Fingers, often gloved and sticky with resin, turn a vent valve with this part. Its datum is the end of its hub that faces the valve.

- Core: a knurled brass bush, 8 mm across and 7 mm long, from 1.5 to 8.5 mm. It carries the torque to the stem and must be gripped permanently.
- Stem: 5 mm diameter, entering from the valve side.
- An M3 nut on a 7 mm washer clamps the bush from the far side; a socket must reach it.
- Torque: 1.5 N m.
- The pot's lid lies 26 mm below the stem's axis. A nut on the valve ends 5.5 mm before the datum.
- Wiped with isopropanol, 5 to 60 °C.
- 500 a year, with little money for tooling.

Eight lobes give slippery gloves something to push on. At 33 mm across, 1.5 N m takes about 90 N at the rim, and the wheel clears the lid by 9.5 mm.

Glass-filled nylon is stiff and stands up to isopropanol. It is moulded straight over the brass bush, which saves a press fit. On the bush's surface the torque causes only about 2 MPa of shear.

The wheel is 10 mm wide and cored out from the far side to an even wall of 2 mm, so it cools without deep sinks. The hollow also lets a socket onto the nut. A 12 mm hub leaves about 2 mm around the bush, and a 3 mm boss carries it towards the valve, with a 5.3 mm hole for the stem.

Walls have 1° of draft and the boss 5°. The mould simply opens along the axis, with no slides, which keeps the tool cheap.

The part in OpenSCAD (millimetres):

```openscad
// Handwheel. z = 0 is the hub's end, toward the valve.

$fn = 96;
eps = 0.01;

WHEEL_D = 33;
WHEEL_W = 10;
WHEEL_R = 2.5;
LOBES = 8;
LOBE_R = 5;
FLUTE_R = 4;
HUB_D = 12;
HUB_PROUD = 3;
HUB_HOLE = 5.3;
WHEEL_LIP_R = 1.2;
WHEEL_WALL = 2;
DRAFT = 1;
INSERT_D = 8;  // knurled, moulded in
INSERT_L = 7;
INSERT_Z = 1.5;
WHEEL_TOP = HUB_PROUD + WHEEL_W;
HUB_L = INSERT_Z + INSERT_L;

pitch = 360 / LOBES;
centre = WHEEL_D / 2 - LOBE_R;
blend = pitch / 2 + asin(centre * sin(pitch / 2) / (LOBE_R + FLUTE_R));  // where a lobe runs into a flute
flute_centre = (LOBE_R + FLUTE_R) * sin(blend) / sin(pitch / 2);

function polar(r, a) = r * [cos(a), sin(a)];

// The lobed outline, moved inward by inset.
function outline(inset, lobe_steps = 28, flute_steps = 16) = [
    for (a = [0 : pitch : 359]) each concat(
        [for (k = [0 : lobe_steps])
            polar(centre, a)
            + polar(LOBE_R - inset, a - blend + 2 * blend * k / lobe_steps)],
        [for (k = [1 : flute_steps - 1])
            polar(flute_centre, a + pitch / 2)
            + polar(FLUTE_R + inset, a + 180 + blend - (2 * blend - pitch) * k / flute_steps)]
    )
];

// A fillet between the drafted wall and a level face, as [inset, z] points.
function fillet_arc(wall, z, r, from, to, steps = $fn / 4) =
    let (inset = wall + (WHEEL_TOP - z) * tan(DRAFT) + r / cos(DRAFT))
    [for (k = [0 : steps])
        let (a = from + (to - from) * k / steps)
        [inset - r * cos(a), z + r * sin(a)]];

// The handwheel's lobed, drafted form from the floor up to its lip, or one that lies a wall inside it.
// Without a lip radius it runs past the top, to cut.
module lobed(wall, floor, radius, lip = 0) {
    section = concat(
        fillet_arc(wall, floor + radius, radius, -90, -DRAFT),
        lip > 0
            ? fillet_arc(wall, WHEEL_TOP - lip, lip, -DRAFT, 90)
            : [[wall - eps * tan(DRAFT), WHEEL_TOP + eps]]
    );
    rings = [for (s = section) [for (p = outline(s[0])) [p[0], p[1], s[1]]]];
    n = len(rings[0]);
    last = len(rings) - 1;

    polyhedron(
        points = [for (ring = rings) each ring],
        faces = concat(
            [[for (i = [0 : n - 1]) i]],
            [for (j = [0 : last - 1], i = [0 : n - 1])
                let (k = (i + 1) % n)
                [j * n + i, (j + 1) * n + i, (j + 1) * n + k, j * n + k]],
            [[for (i = [n - 1 : -1 : 0]) last * n + i]]
        ),
        convexity = 10
    );
}

module hub() {
    floor = HUB_PROUD + WHEEL_WALL;
    rotate_extrude()
        polygon([
            [0, 0],
            [HUB_D / 2 - HUB_PROUD * tan(5), 0],
            [HUB_D / 2, HUB_PROUD],
            [HUB_D / 2, floor],
            [HUB_D / 2 - (HUB_L - floor) * tan(DRAFT), HUB_L],
            [0, HUB_L]
        ]);
}

difference() {
    union() {
        difference() {
            lobed(0, HUB_PROUD, WHEEL_R, WHEEL_LIP_R);
            lobed(WHEEL_WALL, HUB_PROUD + WHEEL_WALL, 1);  // cored out
        }
        hub();
    }
    translate([0, 0, -eps])
        cylinder(d = HUB_HOLE, h = HUB_L + 2 * eps);
    translate([0, 0, INSERT_Z])
        cylinder(d = INSERT_D, h = INSERT_L + eps);
}
```
